Six of these carry the bolts of a tracked machine's front bumper; 1,800 are needed a year.

- Behind: the front face of a cross bearer, 30 mm high. The bearer is a tube with 2 mm walls and corners rounded to 4 mm, so the middle 22 mm of the face are flat. The bolt's axis is 13 mm above its lower edge.
- In front: the inner face of the deck's folded skirt, 36 mm ahead of the bearer. The skirt is 3 mm thick and must not be crushed or carry the bumper.
- Above: the deck's underside, level with the bearer's top.
- The bumper's 8 mm plate lies on the skirt's outside and is held by M10 × 25 bolts from the front.
- Load: when a collision bends the bumper, each bolt pulls with up to about 9 kN. In a head-on push the same path is compressed.
- The bumper is unbolted and renewed after a hard hit.
- Mud and wet.

The load has to cross a 36 mm gap without using the skirt. A solid block that fills the gap does this: it is welded to the bearer, and the skirt is clamped between it and the bumper's plate.

I saw it 36 mm long from 25 mm square S235 bar, which fits within the bearer's 30 mm height. Its lowest 3.5 mm lie over the bearer's rounded corner, where the gap grows to 2 mm; the weld along that edge must fill it. Square bar gives straight edges to weld along. Around the M10 thread 546 mm² of steel remain, so 9 kN makes 16 MPa. The weld to the bearer's thin wall is the place to watch, not the block.

The bolt passes 11 mm of plate and skirt and engages 14 mm, or 1.4 diameters. The thread is 20 mm deep. The 8.5 mm tapping hole runs right through, so the drill needs no depth stop. A bent bumper comes off with its six bolts and leaves the threads in place.

The part in build123d (millimetres):

```python
"""Bumper block. It is drawn standing on its welded end: z = 0 lies on the bearer, and z points forward to the skirt."""

from build123d import *

TUBE = 40
POST_X = (-345, 354)
BEARER_X = (-620, POST_X[0], 160, POST_X[1], 604)
DECK_X = (-648, 663)
DECK_T = 3
BLOCK = 25
BUMPER_BOLT = 10
TAP_DRILL, TAPPED_L = {8: 6.8, 10: 8.5}, {8: 16, 10: 20}
CUT = Mode.SUBTRACT
UP = (Align.CENTER, Align.CENTER, Align.MIN)
Z = Vector(0, 0, 1)


def boss(d, start, way, length, mode=Mode.ADD):
    """A round boss, or with CUT a bore."""
    add(Solid.make_cylinder(d / 2, length, Plane(start, z_dir=way)), mode=mode)


def tapped_from_top(d, length):
    """Cuts a thread two diameters deep, and its drilled hole right through, into the bar that is being built."""
    boss(TAP_DRILL[d], (0, 0, 0), Z, length, CUT)
    boss(d, (0, 0, length), -Z, TAPPED_L[d], CUT)


BLOCK_X = BEARER_X[-1] + TUBE / 2
BLOCK_L = DECK_X[1] - DECK_T - BLOCK_X

with BuildPart() as bar:
    Box(BLOCK, BLOCK, BLOCK_L, align=UP)
    tapped_from_top(BUMPER_BOLT, BLOCK_L)

result = bar.part
```
